Six C cells, 66 g each, are loaded into an instrument from below, and this part closes the opening. Datum: centre of the opening, on the underside of the case floor, z up into the case.

- Opening: 112 × 83 mm, with finger scoops that reach x = ±62.8.
- Floor: 2.5 mm thick. The ground is 5 mm below it.
- Two slots through the floor, x 61.5 to 68.2, each 14.6 mm wide, at y = ±20.
- Two M3 threaded inserts, flush with the underside, at (−62, ±13.75).
- Cells: 26.2 mm diameter, lying along x in three lanes 27.5 mm apart, undersides at z 2.8. They rest on foam stuck to this part.
- The instrument may fall 1 m, with all the cells landing on the cover.
- Users change cells outdoors; the tester must still stand level.
- 5,000 a year.

Falling cells load the cover between its two ends, so bending stiffness matters most. It is an injection moulding in flame-retardant ABS, 136 × 92 × 2.5 mm, which laps the scoops by 5 mm and stays 2.5 mm off the ground.

Two ribs, 1.5 mm thick and 7.5 mm high, run along x in the gaps between the round cells. Over their 100 mm length they make the section more than five times as stiff as the flat plate.

At one end two hooks, 14 mm wide, go up through the slots. The cover then slides 3 mm, and their toes lap the floor by 2.8 mm with 0.25 mm of play. The toes stand beyond the plate's edge, so a two-part mould can form them. At the other end two countersunk M3 screws sit flush in the underside. Only two screws have to be undone to change cells.

The model, in OpenSCAD:

```openscad
// Battery cover.

$fn = 96;

WALL = 2.5;
DRAFT = 1;
CLEAR = 3.4;
M3_HEAD = 6.72;
LANE = 27.5;
COVER_W = 136;
COVER_L = 92;
COVER_R = 6;
COVER_DRAFT = 3;
COVER_SCREWS = [[-62, -LANE / 2], [-62, LANE / 2]];
HOOK_Y = [-20, 20];
HOOK_W = 14;
HOOK_TOE = 3;
HOOK_GAP = WALL + 0.25;
CELL_L = 50;
RIB_W = 1.5;
RIB_H = 7.5;
eps = 0.01;

module plate() {
    hull()
        for (x = [-1, 1], y = [-1, 1])
            translate([x * (COVER_W / 2 - COVER_R), y * (COVER_L / 2 - COVER_R), -WALL])
                cylinder(h = WALL, r1 = COVER_R - WALL * tan(COVER_DRAFT), r2 = COVER_R);
}

// Ribs between the lanes; they end short of the hooks and the screws
module ribs() {
    for (y = [-LANE / 2, LANE / 2])
        hull()
            for (x = [-1, 1])
                translate([x * (CELL_L - RIB_W / 2), y, 0])
                    cylinder(h = RIB_H, r1 = RIB_W / 2, r2 = RIB_W / 2 - RIB_H * tan(DRAFT));
}

// Hooks that reach over the floor
module hooks() {
    length = WALL + HOOK_TOE;
    height = 2 * WALL;
    inset = height * tan(DRAFT);

    for (y = HOOK_Y)
        translate([(COVER_W + HOOK_TOE - WALL) / 2, y, 0])
            linear_extrude(height = height,
                           scale = [1 - 2 * inset / length, 1 - 2 * inset / HOOK_W])
                square([length, HOOK_W], center = true);
}

module gap() {
    translate([COVER_W / 2, -COVER_L / 2, -eps])
        cube([2 * HOOK_TOE, COVER_L, HOOK_GAP + eps]);
}

// Countersunk from below
module screw_hole() {
    translate([0, 0, -WALL - eps]) {
        cylinder(h = WALL + 2 * eps, d = CLEAR);
        cylinder(h = M3_HEAD / 2 + eps, r1 = M3_HEAD / 2 + eps, r2 = 0);
    }
}

module cover() {
    difference() {
        union() {
            plate();
            ribs();
            difference() {
                hooks();
                gap();
            }
        }
        for (p = COVER_SCREWS)
            translate(p)
                screw_hole();
    }
}

cover();
```
